A touch screen sits in the chest of our serving robot, below the edge of the frame's top plate. This part carries it. Put the datum midway between two M4 threads in the top plate's upper face, which are 120 mm apart across the robot.

The plate's front edge is 8 mm ahead. The back of the screen must stand upright 35 mm ahead of the datum, with its centre 52 mm below. The screen sits in a frame, 188 wide and 114 high, which takes screws for 2.9 mm threads from behind at 88 mm to each side and 40 mm above and below the centre. A driver board, 110 x 56 and 8 thick, stands out from the screen's back, with its middle 5 mm below the screen's centre. Its plugs must stay reachable.

Guests press the glass with up to 30 N, at worst 95 mm below the datum and 77 mm to either side. One per robot, 50 a year.

The screen hangs in front of and below its fixing, which a single bend can do: a foot on the top plate and a face turned down 35 mm ahead. I use 2 mm 5052-H32 aluminium, laser cut and bent once, with no tool to pay for.

The face is as wide as the screen's frame, 188 mm, and ends level with its lower edge. It backs the frame and has four 3.4 mm holes for its screws. The foot has two 4.5 mm holes.

The driver board stands through a 120 x 64 mm window. That leaves 5 mm at the sides and 4 mm above and below, and the plugs are reached from behind.

The window leaves two strips, each 34 mm wide, which are the weakest section. At its upper edge a 30 N press has a lever of 70 mm, or 2.1 N·m. A press 77 mm to the side falls in line with the middle of one strip, which then takes it all. Over a modulus of 34 x 2² / 6 = 22.7 mm³ that gives 93 MPa. 5052-H32 yields at about 190 MPa, so the face springs back. The free corners are rounded to 4 mm.

The part in FreeCAD (millimetres):

```python
"""Screen bracket. X forward, Y left, Z up; the origin lies on the counter under the robot's wheel axle, and the brief's datum at (84, 0, 355)."""

import math

import FreeCAD as App
import Part
from FreeCAD import Vector

CLEAR = {3: 3.4, 4: 4.5, 5: 5.5}  # clearance holes by thread
CHASSIS_Z, CHASSIS_T = 24, 4
FLOOR = CHASSIS_Z + CHASSIS_T
PILLAR_L = 110
PLATE_T = 3
DECK_Z = FLOOR + PILLAR_L
DECK_TOP = DECK_Z + PLATE_T
POST_L = 210
TOP_Z, TOP_T = DECK_TOP + POST_L, 4
TOP = TOP_Z + TOP_T
SCREEN_Z = 303
SCREEN_X = 119
SCREEN_T = 2
BEZEL = (188, 114, 11)
BEZEL_SCREWS = [(y, z) for y in (-88, 88) for z in (-40, 40)]
SCREEN_FEET = [(84, y) for y in (-60, 60)]


def rods(points, direction, diameter, length):
    """Cylinders square to a plane, for holes and bosses."""
    return [Part.makeCylinder(diameter / 2, length, p, direction) for p in points]


def bent(back, top, front, bottom, y, thickness):
    """The section of a sheet that is bent square; the inside radius is one thickness."""
    inner, outer = thickness, 2 * thickness
    cx, cz = front - outer, top - outer
    k = math.sqrt(0.5)
    points = [
        Vector(cx, y, cz + inner),
        Vector(back, y, cz + inner),
        Vector(back, y, top),
        Vector(cx, y, top),
    ]
    ends = [
        Vector(front, y, cz),
        Vector(front, y, bottom),
        Vector(cx + inner, y, bottom),
        Vector(cx + inner, y, cz),
    ]
    edges = [Part.LineSegment(a, b).toShape() for a, b in zip(points, points[1:])]
    edges.append(Part.Arc(points[-1], Vector(cx + outer * k, y, cz + outer * k), ends[0]).toShape())
    edges += [Part.LineSegment(a, b).toShape() for a, b in zip(ends, ends[1:])]
    edges.append(Part.Arc(ends[-1], Vector(cx + inner * k, y, cz + inner * k), points[0]).toShape())
    return Part.Face(Part.Wire(edges))


t, half = SCREEN_T, BEZEL[0] / 2
back, bottom = SCREEN_FEET[0][0] - 9, SCREEN_Z - BEZEL[1] / 2
bracket = bent(back, TOP + t, SCREEN_X, bottom, -half, t).extrude(Vector(0, 2 * half, 0))

# the free corners of both flanges
corners = [
    e for e in bracket.Edges
    if abs(abs(e.CenterOfMass.y) - half) < 0.01
    and (abs(e.CenterOfMass.z - bottom) < 0.01 or abs(e.CenterOfMass.x - back) < 0.01)
]
bracket = bracket.makeFillet(4, corners)

# the screen's driver board stands through
window = Part.makeBox(t, 120, 64, Vector(SCREEN_X - t, -60, SCREEN_Z - 5 - 32))
window = window.makeFillet(5, [e for e in window.Edges if e.BoundBox.XLength > t / 2])

screws = rods([Vector(SCREEN_X - t, y, SCREEN_Z + z) for y, z in BEZEL_SCREWS], Vector(1, 0, 0), CLEAR[3], t)
feet = rods([Vector(x, y, TOP) for x, y in SCREEN_FEET], Vector(0, 0, 1), CLEAR[4], t)
for tool in [window] + screws + feet:
    bracket = bracket.cut(tool)

result = bracket.removeSplitter()
Part.show(result)
```
